Air at up to 5.5 bar must be kept from escaping along a hard-chromed, polished ram, 39.99 mm square with 1.5 mm edge radii, that slides 23 mm at up to 250 mm/s. The seal has a pocket 48 mm square, with 5 mm corner radii and 5.5 mm deep, concentric with the ram and closed at its low-pressure end by a flat floor; pressure comes in round the ram from the other end. Grease is applied once at assembly and the air is unoiled. We need 1,000 a year.

Round catalogue seals do not fit a square ram, so this one is transfer moulded in nitrile, in its own small mould. It is a square U-cup with its lips towards the air, so pressure spreads them on to ram and pocket.

Each lip stands 0.3 mm into the wall it seals and tapers from 1.7 mm at the root to 1 mm at the tip. The 2.3 mm heel rests on the pocket's floor, where it has 0.1 mm of play at ram and pocket; towards the lips it closes on both walls. The corners follow the radii of ram and pocket, as a lip cannot seal a sharp edge.

The seal is 5 mm long, which leaves 0.5 mm free in the pocket. The mould parts at the ends of the lips.

The part in build123d (millimetres):

```python
"""Ram seal. A square U-cup; its lips face the air and press on ram and pocket"""

from build123d import *

RAM = 39.97  # as ground; plated it measures 39.99
RAM_R = 1.5  # the ram's long edges are rounded and polished for the seal's lips
SEAL_POCKET = 48
SEAL_POCKET_R = 5
SEAL_L, SEAL_HEEL, SEAL_LIP, SEAL_ROOT = 5, 2.3, 1, 1.6
LIP_PRESS, HEEL_PLAY = 0.3, 0.1


def ram_outline(grow, z):
    """The ram's section, grown all round, at height z."""
    with BuildSketch(Plane.XY.offset(z)) as outline:
        RectangleRounded(RAM + 2 * grow, RAM + 2 * grow, RAM_R + grow)
    return outline.sketch


def pocket_outline(grow, z):
    """The outline of the ram seal's pocket, grown all round, at height z."""
    with BuildSketch(Plane.XY.offset(z)) as outline:
        RectangleRounded(SEAL_POCKET + 2 * grow, SEAL_POCKET + 2 * grow, SEAL_POCKET_R + grow)
    return outline.sketch


def ram_seal_hollow():
    """The V between the ram seal's lips."""
    with BuildPart() as hollow:
        loft([pocket_outline(-SEAL_ROOT, SEAL_HEEL), pocket_outline(LIP_PRESS - SEAL_LIP, SEAL_L)])
        loft([ram_outline(SEAL_ROOT, SEAL_HEEL), ram_outline(SEAL_LIP - LIP_PRESS, SEAL_L)], mode=Mode.SUBTRACT)
    return hollow.part


with BuildPart() as seal:
    loft([pocket_outline(-HEEL_PLAY, 0), pocket_outline(LIP_PRESS, SEAL_L)])
    loft([ram_outline(HEEL_PLAY, 0), ram_outline(-LIP_PRESS, SEAL_L)], mode=Mode.SUBTRACT)
    add(ram_seal_hollow(), mode=Mode.SUBTRACT)

result = seal.part
```
